The cast base of a floor-mounted robot has a round service opening underneath, through which the harness and the main bolts are reached. This part closes it. Coolant runs across the floor below, and the robot is rated IP56.

Datum: the base's vertical axis and the machined face round the opening, which looks down.
- Opening 260 mm across. Round it, out to 274 mm, lies a rebate 2 mm deep with a 3 mm foam gasket, which must be pressed flush.
- Six M4 threads on a 284 mm circle, the first at 30° from the forward direction.
- The face lies in a recess 302 mm across.
- The floor is 8 mm below the face. Screw heads are 4 mm high.
- No load but the gasket's pressure.
- 300 a year.

The lid has to press a soft gasket evenly and stay off the floor. I cut it by laser from 2 mm S235 sheet and paint it against coolant. A flat disc needs no tooling.

The disc is 300 mm across, which leaves 1 mm all round in the recess. At 2 mm thick, with 4 mm screw heads under it, it stands 2 mm clear of the floor. A lid of 4 mm or more would put the heads on the ground.

Six 4.5 mm holes on the 284 mm circle take the M4 screws. They lie outside the gasket, so water that creeps past a screw is still outside the seal. The lid bears metal to metal on the base's face, so the rebate sets the squeeze from 3 to 2 mm, however hard the screws are tightened.

The part in FreeCAD (millimetres):

```python
"""Bottom lid. z = 0 is its underside, and the base's face lies at z = 2; x points forward."""

import math
import FreeCAD as App
import Part
from FreeCAD import Vector


def polar(radius, angle):
    return radius * math.cos(math.radians(angle)), radius * math.sin(math.radians(angle))


def circle_of(pcd, count, first=0):
    return [polar(pcd / 2, first + 360 * k / count) for k in range(count)]


LID_D = 300
SHEET = 2
LID_SCREWS = circle_of(284, 6, 30)
CLEAR = 4.5  # ISO 273 hole for M4

sheet = Part.makeCylinder(LID_D / 2, SHEET)
holes = [Part.makeCylinder(CLEAR / 2, SHEET + 2, Vector(x, y, -1)) for x, y in LID_SCREWS]

result = sheet.cut(holes)
Part.show(result)
```
